Two side frames of a toy robot have to be held parallel by one cross piece at their upper front corner, which a child pushes in by hand and can pull out again many times. From the robot's middle plane each side has its inner face at 24.4 mm, then a bracket with a 4.5 mm hole up to 27.7 mm and a rail with a 4.0 mm hole up to 31.0 mm, both to be gripped, while a gear of 28 mm diameter turns on an axis 19.5 mm behind. The kit's sleeves should fit on it too: they slide on a hexagon of 5.3 mm across flats and click with a 0.3 mm bead into grooves 1.0 mm wide, 4.15, 12.45 and 20.75 mm from the middle; 200,000 pieces a year.

The piece must space the sides, grip two hole sizes at each end and accept the kit's sleeves. One ABS moulding does all three.

Its middle is a 5.3 mm hexagon, 48.8 mm long, whose end faces stand against the brackets and set their distance. Its corners reach 3.1 mm from the axis, and the neighbouring gear leaves 5.5 mm. Three grooves on each side, cut to a 4.4 mm core, take the sleeves' beads.

Each end is stepped, for the 4.5 mm hole and then the 4.0 mm one, so the smaller part passes the bracket freely and both grip only over the last few millimetres. Four round ribs on each step stand 0.06 mm tight in all. They are broad enough to spring back, where sharp ribs would be crushed at the first build. The mould parts along the axis through two corners of the hexagon, so the flats need no side cores, and the gate is on one end.

The model, in CadQuery:

```python
"""Tie rod."""

import math
import cadquery as cq

HOLE = 4.0  # every socket
FIT = 0.06  # interference over the round ribs: about 45 N, and below yield; their steel is tuned to the sockets at the first shots
ROUND_RIB = (0.35, 1.5)  # a rib's height and foot
RIB_TOP = 0.02  # what comes off a rib's crest, so that it bears on a land
RELIEF = 0.2
FRAME_X, FRAME_T = 24.4, 6.6  # inner face and thickness of brackets and rails
ROD_HOLE = 4.5  # a bracket's corner holes: the tie rod is tight in them, and the transfer shaft passes clear and runs in the rails alone
ROD_FLATS = 5.3
ROD_GROOVE = 4.4
ROD_GROOVE_W = 1.0
ROD_PITCH = 8.3


def turned(profile):
    """A half section of (radius, z) points, revolved about z."""
    return cq.Workplane("XZ").polyline(profile).close().revolve(360, (0, 0), (0, 1))


def peg(hole, root, tip):
    """A ribbed peg for a hole of this size, from root to tip."""
    r, crest = (hole - RELIEF) / 2, (hole + FIT) / 2
    point = crest + RIB_TOP
    high, foot = ROUND_RIB
    rib = (
        cq.Workplane("XY", origin=(0, 0, root))
        .moveTo(point - high, foot / 2)
        .threePointArc((point, 0), (point - high, -foot / 2))
        .close()
        .extrude(tip - root)
        .intersect(turned([(0, root), (crest, root), (crest, tip - 0.8), (r - 0.05, tip - 0.3), (0, tip - 0.3)]))
    )
    pin = turned([(0, root), (r, root), (r, tip - 0.3), (r - 0.3, tip), (0, tip)])
    for angle in (0, 90, 180, 270):
        pin = pin.union(rib.rotate((0, 0, 0), (0, 0, 1), angle))
    return pin


shoulder = FRAME_X
end = FRAME_X + FRAME_T

grooves = [(k + 0.5) * ROD_PITCH for k in range(3)]
part = cq.Workplane("XY").polygon(6, ROD_FLATS / math.cos(math.radians(30))).extrude(shoulder)
for z in grooves:
    part = part.cut(
        cq.Workplane("XY", origin=(0, 0, z - ROD_GROOVE_W / 2))
        .circle(ROD_FLATS)
        .circle(ROD_GROOVE / 2)
        .extrude(ROD_GROOVE_W)
    )
part = part.union(peg(ROD_HOLE, shoulder, shoulder + FRAME_T / 2))
part = part.union(peg(HOLE, shoulder + FRAME_T / 2, end))

result = part.mirror("XY", union=True)
```
